Folding drone arm carrying one geared rotor; 200,000 a year. Datum: x outward from the fold axis, z from the ground.

- Hinge post: 6.1 mm at z 24.5, tapering 0.6° a side. Fork faces: z 27.4 and 37.2.
- Click ring round the post, z 25.15 to 27.25: turned through two 1.1 mm slots at 0° and 180°, from 4.6 to 5.95 mm radius.
- Open stop: shoulder at x -5.6, +y side. Folds 135° toward -y, where the arm's -y wall meets a flat 8.2 mm from the fold axis, as far as x 15.
- Motor 8.6 x 20 mm, shaft up: x 41.8, top at z 36, 1 W of heat.
- Bearing 5 x 2 mm: x 52.5, base at z 29.9.
- Cover plate below at z 28.6, 1 mm thick, with one screw at (30.5, 3). It is open round the post (9.1 mm, with slots for two keys) and round the motor, where a hollow, slotted leg hangs from it. Cap above at z 37, inner radius 11.75; its screws pass at (52.5, ±11.2).
- Lamp on the +y side at x 18: window 12.6 x 6 mm with a 15 x 6.1 x 1 mm flange behind the wall, board 14 x 6.8 x 1 mm.
- Four 0.8 mm leads, plugs already fitted, leave upward beside the post.
- Propeller guard: sits on a band round the pod's outer side, 15 mm in radius, 76° to each side of x, up to z 36.2.
- Landing: 18 N upward at x 41.8.

Everything mounts from below or above, so the arm is an ABS channel, open downward, moulded with 1.0 mm walls. It is 16.2 mm wide and widens to a 26 mm pod.

The lamp's window cuts one wall where bending is high. A 1.1 mm spine and a lintel over the window restore the section to about 31 mm³. The landing then gives 18 × 30.3 / 31 = 18 MPa, which ABS carries.

The eye's roof is 1.8 mm thick. A square heel meets the open stop, and two bevelled keys on the hub turn the click ring. Plugs cannot pass the eye, so a 1.2 mm slit lets the leads in sideways.

Three staves hold the motor. Their 8.52 mm bore grips the upper 6 mm of the can and only guides the next 4 mm. Air from four 3.6 mm holes in the deck flows between them. Ties join the staves to the walls and to the bearing's tower, which keeps the gear centres steady. A low rim centres the cap.

CAD program (CadQuery, mm):

```python
"""Arm A."""

import math
import cadquery as cq

WALL, COVER_WALL = 1.0, 1.1  # the thicker wall is the cap's
DRAFT = 1.0
RIB_DRAFT = 0.6
PLAY = 0.1
LEAD_IN = 0.3
SCREW_L = 6
PILOT = 1.1
CLEAR = 1.6
BOSS = 3.2
ARM_L, ARM_HALF = 52.5, 8.1
STUB_BOTTOM = 24.0
HEEL = 5.5
POST, HUB, EYE_ROOF = 6.0, 9.0, 1.8  # pivot post, the arm's hub on it and the roof of its eye
KEY_W, KEY_R, KEY_ANGLES = 1.1, 5.7, (0, 180)  # keys of the hub, which turn the detent ring
DETENT_Z = STUB_BOTTOM + WALL + 0.15
ARM_BOTTOM, ARM_TOP = 27.6, 37.0
ARM_SEAM = ARM_BOTTOM + WALL
ARM_SCREW = (30.5, 3.0)
POD_R, BAND_R, BAND_TOP, BAND_ANGLE = 13.0, 15.0, 36.2, 76.0
POD_SCREW_R = 11.2
WINDOW_X, WINDOW_L, WINDOW_TOP, WINDOW_R = 18.0, 13.0, 34.8, 1.1
SPINE_END, LEAD_GATE_X = 28.5, 7.4  # the rib that carries the arm past its window, and the notch for the lamp's leads
WAY_FROM, WAY_TO, WAY_SLIT = 203, 292, 1.2  # the leads' slot in the eye, and the slit through which they are laid in
LAMP_BOARD_L = 14.0
LAMP_BOARD_T = 1.0
LAMP_BOARD_Y = 3.2
CAP_TOP = 42.4
MODULE = 0.3
PINION_TEETH = 9
GEAR_TEETH = 62
MESH_PLAY = 0.04
MOTOR_X = ARM_L - MODULE * (PINION_TEETH + GEAR_TEETH) / 2 - MESH_PLAY
MOTOR_D = 8.6
MOTOR_Z, SLEEVE_FOOT, SLEEVE_GRIP = ARM_TOP - WALL, 25.5, 2.0
STAVES = (0, 120, -120)
STAVE_GAP = 3.2
AIR_HOLE, AIR_HOLES = 3.6, (9.2, 12.4)  # holes in the pod's deck, and their spacing
BEARING_D = 5.0
BEARING_H = 2.0
LOWER_BEARING_Z = 29.9
BEARING_RELIEF = 3.9


def tan(degrees):
    return math.tan(math.radians(degrees))


def polar(r, degrees, x=0.0):
    return x + r * math.cos(math.radians(degrees)), r * math.sin(math.radians(degrees))


def outline(corners, inset=0.0, z=0.0):
    """A closed wire through corners (x, y) or (x, y, radius), moved inward by inset."""
    spots, turns, edges = [cq.Vector(c[0], c[1], z) for c in corners], [], []
    way = math.copysign(1, sum(a.x * b.y - b.x * a.y for a, b in zip(spots, spots[1:] + spots[:1])))
    for k, (p, corner) in enumerate(zip(spots, corners)):
        a, b = (p - spots[k - 1]).normalized(), (spots[(k + 1) % len(spots)] - p).normalized()
        turn = math.atan2(a.cross(b).z, a.dot(b))
        p = p + cq.Vector(-a.y - b.y, a.x + b.x, 0) * (way * inset / (1 + a.dot(b)))
        r = max(corner[2] - inset * way * math.copysign(1, turn), 0.15) if corner[2:] else 0
        run = r * math.tan(abs(turn) / 2)
        turns.append((p - a * run, p + (b - a).normalized() * (r * (1 / math.cos(turn / 2) - 1)), p + b * run))
    for (start, middle, end), after in zip(turns, turns[1:] + turns[:1]):
        if (end - start).Length > 1e-6:
            edges.append(cq.Edge.makeThreePointArc(start, middle, end))
        if (after[0] - end).Length > 1e-6:
            edges.append(cq.Edge.makeLine(end, after[0]))
    return cq.Wire.assembleEdges(edges)


def rect(x0, x1, y0, y1, r=0):
    return [(x, y, r) if r else (x, y) for x, y in ((x0, y0), (x1, y0), (x1, y1), (x0, y1))]


def centred(w, h, r=0, at=(0, 0)):
    return rect(at[0] - w / 2, at[0] + w / 2, at[1] - h / 2, at[1] + h / 2, r)


def prism(corners, z0, z1, draft=DRAFT, inset=0.0, lead=0.0, bevel=0.0):
    """A drafted prism that has its size at z0 and narrows toward z1. It starts lead before z0, and ends in a bevel."""
    way = math.copysign(1, z1 - z0)
    steps = [(z0 - way * lead, 0), *([(z1 - way * bevel, 0), (z1, bevel)] if bevel else [(z1, 0)])]
    wires = [outline(corners, inset + (z - z0) * way * tan(draft) + more, z) for z, more in steps]
    return cq.Workplane(obj=cq.Solid.makeLoft(wires, True))


def pin(d, z0, z1, at=(0, 0), draft=RIB_DRAFT):
    """A round boss or core pin of diameter d at z0, which narrows toward z1."""
    foot, way, length = cq.Vector(at[0], at[1], z0), cq.Vector(0, 0, z1 - z0), abs(z1 - z0)
    if draft:
        return cq.Workplane(obj=cq.Solid.makeCone(d / 2, d / 2 - length * tan(draft), length, foot, way))
    return cq.Workplane(obj=cq.Solid.makeCylinder(d / 2, length, foot, way))


def lead_in(d, z, way, at=(0, 0), size=LEAD_IN):
    """The chamfer at the mouth z of a bore that runs on in the direction way."""
    return pin(d + 2 * size + 0.2, z - 0.1 * way, z + (size + 0.1) * way, at, 45)


def pilot(at, z0, z1):
    return pin(PILOT, z0, z1, at, 0)


def block(x0, x1, y0, y1, z0, z1):
    return cq.Workplane("XY", origin=(x0, y0, z0)).box(x1 - x0, y1 - y0, z1 - z0, centered=False)


def turned(solid, angle):
    """Turns a solid about the z axis."""
    return solid.rotate((0, 0, 0), (0, 0, 1), angle)


def along_y(corners, y0, y1):
    """A prism between y0 and y1, with corners (x, z)."""
    return prism(corners, -y0, -y1, 0).rotate((0, 0, 0), (1, 0, 0), 90)


def arm_outline():
    return [(ARM_L, -ARM_HALF), (ARM_L, ARM_HALF), (-ARM_HALF, ARM_HALF, ARM_HALF), (-ARM_HALF, -ARM_HALF, ARM_HALF)]


def heel_outline():
    """The corner of the eye that stops the open arm."""
    return rect(-HEEL, 3, 0, ARM_HALF - 0.05)


def pod_band(z0, z1, wall=0.0, draft=DRAFT, edge=0.0):
    """The band round the pod's outer side, which takes a propeller guard."""
    sector = [(ARM_L - 0.5, 0), polar(25, -BAND_ANGLE, ARM_L), (ARM_L + 25, 0), polar(25, BAND_ANGLE, ARM_L)]
    band = pin(2 * (BAND_R - wall), z0, z1, (ARM_L, 0), draft)
    if edge:
        band = band.faces(">Z").edges().fillet(edge)
    return band.intersect(prism(sector, z0, z1 + 1, draft, inset=wall, lead=1))


def arm_room(wall):
    pod = pin(2 * (POD_R - wall), ARM_SEAM - 1, ARM_TOP - wall, (ARM_L, 0), DRAFT)
    return (
        prism(arm_outline(), ARM_SEAM, ARM_TOP - wall, inset=wall, lead=1, bevel=0.9 - 0.6 * wall)
        .union(pod)
        .union(pod_band(ARM_SEAM - 1, BAND_TOP - wall, wall))
    )


def window_notch():
    foot, top = WINDOW_L / 2 + tan(DRAFT), WINDOW_L / 2 - (WINDOW_TOP - ARM_SEAM) * tan(DRAFT)
    corners = [(-foot, ARM_SEAM - 1), (foot, ARM_SEAM - 1), (top, WINDOW_TOP, WINDOW_R), (-top, WINDOW_TOP, WINDOW_R)]
    return along_y(corners, ARM_HALF - 1.8, ARM_HALF + 1.8).translate((WINDOW_X, 0, 0))


def wire_way():
    """The slot in the top of the eye, through which the leads rise beside the post."""
    sector, outer, inner = [(0, 0), polar(12, WAY_FROM - 8), polar(12, 250), polar(12, WAY_TO)], ARM_HALF - 1.4, HUB / 2 + 0.15
    return (
        pin(2 * outer, MOTOR_Z - 1, ARM_TOP + 1)
        .cut(pin(2 * inner, MOTOR_Z - 2, ARM_TOP + 2, draft=-RIB_DRAFT))
        .intersect(prism(sector, MOTOR_Z - 1, ARM_TOP + 1))
        .union(pin(outer - inner - 0.1, MOTOR_Z - 1, ARM_TOP + 1, polar((outer + inner) / 2, WAY_TO - 1)))
    )


def wire_slit():
    """Opens that slot to the outside, so that the leads are laid in with their plugs on."""
    slit = prism(rect(ARM_HALF - 1.9, ARM_HALF + 1, -WAY_SLIT / 2, WAY_SLIT / 2), ARM_TOP, ARM_SEAM - 1, -RIB_DRAFT, lead=1)
    return turned(slit, WAY_FROM)


def round_motor(solid, angles):
    return [turned(solid, angle).translate((MOTOR_X, 0, 0)) for angle in angles]


POD_SCREWS = [(ARM_L, POD_SCREW_R), (ARM_L, -POD_SCREW_R)]

rotor, motor, roof = (ARM_L, 0), (MOTOR_X, 0), ARM_TOP - WALL / 2

hollow = arm_room(WALL)
for at in POD_SCREWS:
    hollow = hollow.cut(pin(BOSS + 0.5, ARM_SEAM, ARM_TOP, at, -DRAFT))
room = arm_room(WALL / 2)  # bounds the ribs, which end within the walls

arm = (
    prism(arm_outline(), ARM_SEAM, ARM_TOP, bevel=0.9)
    .union(prism(heel_outline(), ARM_SEAM, ARM_TOP, bevel=0.9))
    .union(pin(2 * POD_R, ARM_SEAM, ARM_TOP, rotor, DRAFT))
    .union(pod_band(ARM_SEAM, BAND_TOP, edge=0.8))
    .cut(hollow)
    .cut(window_notch())
)

# hub on the pivot post, with a thicker roof, two ribs and two keys, whose bevels lead them into the detent ring
arm = arm.union(pin(HUB - 0.15, DETENT_Z, roof, draft=-RIB_DRAFT))
rib = prism(rect(POST / 2, 12, -KEY_W / 2, KEY_W / 2), ARM_SEAM + PLAY, roof, -RIB_DRAFT)
ribs = [turned(rib, angle) for angle in (65, 180)]
pad = prism(rect(6.5, 19, -9, 1.5 * WALL - ARM_HALF), ARM_SEAM + 1 + PLAY, roof, -RIB_DRAFT)  # where the folded arm lies on its stop
for brace in (*ribs, pad, block(-9, 9.5, -9, 9, ARM_TOP - EYE_ROOF, roof)):
    arm = arm.union(brace.intersect(room))
key = prism(rect(POST / 2, KEY_R, -KEY_W / 2, KEY_W / 2), ARM_SEAM + PLAY, DETENT_Z, RIB_DRAFT, bevel=LEAD_IN)
for angle in KEY_ANGLES:
    arm = arm.union(turned(key, angle))

# a spine and a lintel make up for the window: the section modulus there is 31 mm3, and 34 in the plain channel
gate = along_y([(-1.3, ARM_SEAM), (1.3, ARM_SEAM), (1.2, ARM_SEAM + 1.1, 0.8), (-1.2, ARM_SEAM + 1.1, 0.8)], -2, 2)
spine = prism(rect(POST / 2, SPINE_END, -KEY_W / 2, KEY_W / 2), ARM_SEAM + PLAY, roof, -RIB_DRAFT)
lintel = prism(centred(WINDOW_L + 6, 2, at=(WINDOW_X, ARM_HALF - 1.45)), WINDOW_TOP, roof, -RIB_DRAFT)
arm = (
    arm.union(spine.cut(gate.translate((LEAD_GATE_X, 0, 0))))
    .union(lintel.intersect(room))
    .cut(pin(POST + 0.3, DETENT_Z, ARM_TOP + 1))
    .cut(lead_in(POST + 0.3, DETENT_Z, 1, size=0.2))
    .cut(wire_way())
    .cut(wire_slit())
)

# seat of the motor: three staves, tied to the bearing's tower and the walls, grip the upper 6 of the can and guide 10; air passes between them
arm = arm.union(pin(MOTOR_D + 2.3, SLEEVE_FOOT, roof, motor, -RIB_DRAFT))
for tie in round_motor(prism(rect(MOTOR_D / 2 + 0.5, 9, -WALL / 2, WALL / 2), ARM_SEAM + 0.5, roof, -RIB_DRAFT), STAVES):
    arm = arm.union(tie.intersect(room))
arm = (
    arm.cut(pin(MOTOR_D - 0.08, MOTOR_Z - SLEEVE_GRIP, SLEEVE_FOOT, motor, -RIB_DRAFT))
    .cut(pin(MOTOR_D - 0.08, SLEEVE_FOOT, MOTOR_Z, motor, 0))
    .cut(lead_in(MOTOR_D + 0.05, SLEEVE_FOOT, 1, motor))
    .cut(pin(4.8, MOTOR_Z, ARM_TOP, motor, 0))
)
for gap in round_motor(prism(rect(-5.9, -3, -STAVE_GAP / 2, STAVE_GAP / 2), MOTOR_Z, SLEEVE_FOOT - 1, -RIB_DRAFT), STAVES):
    arm = arm.cut(gap)

# the downwash that enters the cap goes through the deck, along the can and out of the leg's slots
arm = arm.cut(
    cq.Workplane("XY", origin=(*rotor, ARM_TOP)).rarray(*AIR_HOLES, 2, 2).circle(AIR_HOLE / 2).extrude(-(WALL + 0.2))
)

# tower of the lower bearing
arm = (
    arm.union(pin(BEARING_D + 2.1, LOWER_BEARING_Z - WALL, roof, rotor, -DRAFT))
    .cut(pin(BEARING_D - 0.05, LOWER_BEARING_Z, ARM_TOP, rotor, 0))
    .cut(pin(BEARING_D + 0.3, LOWER_BEARING_Z + BEARING_H + 0.3, ARM_TOP, rotor, -DRAFT))
    .cut(pin(BEARING_RELIEF, LOWER_BEARING_Z - 2, LOWER_BEARING_Z, rotor, 0))
)

# rim that centres the cap
rim = (
    pin(2 * (POD_R - COVER_WALL - 0.2), ARM_TOP, ARM_TOP + 1, rotor, 3)
    .cut(pin(2 * (POD_R - COVER_WALL - 1.3), ARM_TOP, ARM_TOP + 1, rotor, -3))
    .cut(block(ARM_L - 1.9, ARM_L + 1.9, -20, 20, ARM_TOP - 1, CAP_TOP))
    .cut(block(0, ARM_L - 8.5, -20, 20, ARM_TOP - 1, CAP_TOP))
)
arm = arm.union(rim)

# holders of the window and the lamp board
holder = prism(rect(5.7, 8.2, LAMP_BOARD_Y - 1.2, ARM_HALF - 2.3), ARM_SEAM, roof, -RIB_DRAFT).cut(
    prism(
        rect(0, LAMP_BOARD_L / 2 + 2 * PLAY, LAMP_BOARD_Y - PLAY, LAMP_BOARD_Y + LAMP_BOARD_T + PLAY),
        MOTOR_Z - 0.3, ARM_SEAM - 1, -RIB_DRAFT,
    )
)
for h in (holder, holder.mirror("YZ")):
    arm = arm.union(h.translate((WINDOW_X, 0, 0)))

# screws
arm = (
    arm.union(pin(BOSS, ARM_SEAM, roof, ARM_SCREW, -RIB_DRAFT))
    .cut(pilot(ARM_SCREW, ARM_SEAM, ARM_BOTTOM + SCREW_L + 0.3))
    .cut(pin(PILOT, ARM_BOTTOM + SCREW_L + 0.3, MOTOR_Z, ARM_SCREW, 2))
)
for at in POD_SCREWS:
    arm = arm.cut(pin(CLEAR + 0.1, ARM_SEAM, ARM_TOP, at))

result = arm
```
